A curved lamp wing stands to the left of a pipe camera. This part holds its three windows in place.

Datum: the camera's roll axis on the wing's front face, x to the left, y up, z forward. The windows are toughened glass, 2 thick, each lying on a 1.5 mm O-ring in a seat 3.2 deep. They are 23.3 across at (53.5, 22) and (67, -33.5), and 28.3 across at (67, -5). The lamps behind them have clear openings of 20, 20 and 25. The wing's outline runs from x 34 to 88 and from y -57 to 47; don't stand out beyond it. Air trapped behind the glass may push outward with 1 bar. Sewage and grit should wash off the front, and as much light as possible should leave at wide angles. Plan for 150 a year.

Glass and O-ring together are 3.5 high in a seat of 3.2, so the bezel has to press each window down by 0.3 mm, a fifth of the cord. A flat, stiff plate does that: 3 mm of 6061-T6, milled and clear anodised.

Its openings match the lamps', 20, 25 and 20, which leaves a 1.65 mm rim on each glass. At 1 bar the largest window pushes with 0.1 x 629 = 63 N, which is little for this rim. Each opening flares at 45 degrees to 5 mm more at the front. Wide rays get out, and there is no deep step for dirt to sit in.

Six M3 screws stand round and between the three windows, so that each one is pulled down from more than one side. Their heads are countersunk to keep the front smooth. The outline follows the wing, and its front edge has a 0.5 mm chamfer.

The part in build123d (millimetres):

```python
"""Left bezel."""

import math
from functools import cache
from build123d import *

CLEAR = {2: 2.4, 2.5: 2.9, 3: 3.4, 4: 4.5, 5: 5.5}
CROSS_HEAD = {2.5: 4.9, 3: 5.8}  # ISO 7046
BEZEL_T = 3
CRESCENT_TOP = 49.5
SPOTS = [(53.5, 22, 20), (67, -5, 25), (67, -33.5, 20)]  # place and clear opening of each lamp on a wing
BEZEL_SCREWS = [(46, 38.5), (72.5, 17), (50, 4.6), (82, -20.7), (53.5, -20.7), (74, -50)]
BELOW = (Align.CENTER, Align.CENTER, Align.MAX)


def level(z, way=1):
    """A face that looks up (or down); its points are x, y."""
    return lambda x=0, y=0: Location(Plane((x, y, z), (1, 0, 0), (0, 0, way)))


def on(face, points):
    return [face(*point) for point in points]


def drill(places, d, depth):
    with Locations(*places):
        Cylinder(d / 2, depth, align=BELOW, mode=Mode.SUBTRACT)


def countersink(places, d, head, through):
    drill(places, d, through)
    with Locations(*places):
        Cone(d / 2, head / 2, (head - d) / 2, align=BELOW, mode=Mode.SUBTRACT)


def pad(place, outline, height):
    extrude(place * outline, height, dir=Plane(place).z_dir)


WING_RIM = [(63.5, 39.5), (88, -10), (80, -52.5)]
WING_EDGE = [(80, -52.5), (73.5, -57.5), (48.5, -44), (49, -7), (46, 6), (34.5, 17)]


def wing(inner):
    """The wing's outline. The points of inner close it toward the camera; the last is only an x, on the arch along the top."""
    arch_r = (WING_RIM[0][0] ** 2 + (CRESCENT_TOP - WING_RIM[0][1]) ** 2) / (2 * (CRESCENT_TOP - WING_RIM[0][1]))
    crest = (inner[-1], CRESCENT_TOP - arch_r + math.sqrt(arch_r**2 - inner[-1] ** 2))
    with BuildSketch() as outline:
        with BuildLine():
            ThreePointArc(*WING_RIM)
            Polyline(*WING_EDGE, *inner[:-1], crest)
            RadiusArc(crest, WING_RIM[0], arch_r)
        make_face()
        for corner, radius in ((WING_RIM[0], 22), (WING_EDGE[0], 5), (WING_EDGE[1], 5), (WING_EDGE[2], 14), (WING_EDGE[3], 20), (WING_EDGE[4], 8)):
            fillet(outline.vertices().sort_by_distance(corner)[0], radius)
    return outline


@cache
def make_left_bezel():
    with BuildSketch() as front:
        add(wing([(35, 28), 42]).sketch)
        for corner in (WING_EDGE[5], (35, 28)):
            fillet(front.vertices().sort_by_distance(corner)[0], 10)
    with BuildPart() as bezel:
        pad(Location(), front.sketch, BEZEL_T)
        chamfer(bezel.faces().sort_by(Axis.Z)[-1].edges(), 0.5)
        for y, z, d in SPOTS:
            countersink([level(BEZEL_T)(y, z)], d, d + 5, BEZEL_T)
        countersink(on(level(BEZEL_T), BEZEL_SCREWS), CLEAR[3], CROSS_HEAD[3], BEZEL_T)
    return bezel.part


result = make_left_bezel()
```
